Behind the face of a docking station, a block that carries the magnet is pressed against a flat wall; find a way to keep it there. The block is 26 mm wide and spans 33 to 65 mm above the table. Over that height it has wings, 2 mm thick, lying on the wall and reaching 19 mm to each side of the centreline. M4 threads wait in the wall 37 mm to each side, 29 and 63 mm up. The station's side walls stand 49 mm from the centreline. An arriving platform pushes the block away from the wall; allow 40 N. Two are made each year.

A flat plate slipped over the block can trap both wings at once. Mine is 88 × 48 mm and 4 mm thick, which clears the side walls by 5 mm. Its window has 0.3 mm of play round the block, and a recess 2 mm deep takes the wings, so plate and wings both lie on the wall.

That leaves a 2 mm lip over each wing. With 20 N a side at the lip's very edge, 6 mm from its root, the stress is 120 N mm / 22 mm³ = 5.5 MPa. The strips above and below the window, 4.7 and 10.7 mm high, work harder: the same 20 N, 23.7 mm inside the screws, bends them with 474 N mm / 41 mm³ = 11.5 MPa. Solid PLA carries both easily.

I print it on its outer face with the recess upwards, so there is nothing to support. Four 4.5 mm holes pass the M4 screws, and the corners are rounded to 4 mm.

CAD program (CadQuery, mm):

```python
"""Tongue holder. It slides over the tongue, the block that carries the magnet, and holds its wings on the wall.

The wall is the plane x = 230, the centreline is y = 0 and the table is z = 0.
"""

import cadquery as cq

CLEAR = {2.5: 2.9, 3: 3.4, 4: 4.5, 5: 5.5, 6: 6.6}
DOCK_SEAM = 230
FLANGE_T, FLANGE_HALF_W, FLANGE_SPAN, FLANGE_SCREWS = 4, 44, (22, 70), [(y, z) for y in (-37, 37) for z in (29, 63)]
TONGUE_HALF_W = 13
TONGUE_SPAN = (33, 65)
TONGUE_WING_T, TONGUE_WING_Y = 2, 19


def about(width, middle=0):
    """The span of that width."""
    return (middle - width / 2, middle + width / 2)


def block(x, y, z):
    return cq.Workplane("XY", origin=(x[0], y[0], z[0])).box(
        x[1] - x[0], y[1] - y[0], z[1] - z[0], centered=False
    )


flange, window = DOCK_SEAM + FLANGE_T, (TONGUE_SPAN[0] - 0.3, TONGUE_SPAN[1] + 0.3)
screws = (
    cq.Workplane("YZ", origin=(DOCK_SEAM, 0, 0))
    .pushPoints(FLANGE_SCREWS)
    .circle(CLEAR[4] / 2)
    .extrude(FLANGE_T)
)
holder = (
    block((DOCK_SEAM, flange), about(2 * FLANGE_HALF_W), FLANGE_SPAN)
    .edges("|X")
    .fillet(4)
    .cut(block((DOCK_SEAM, flange), about(2 * TONGUE_HALF_W + 0.6), window))
    .cut(block((DOCK_SEAM, DOCK_SEAM + TONGUE_WING_T), about(2 * TONGUE_WING_Y + 0.6), window))
    .cut(screws)
)

result = holder
```
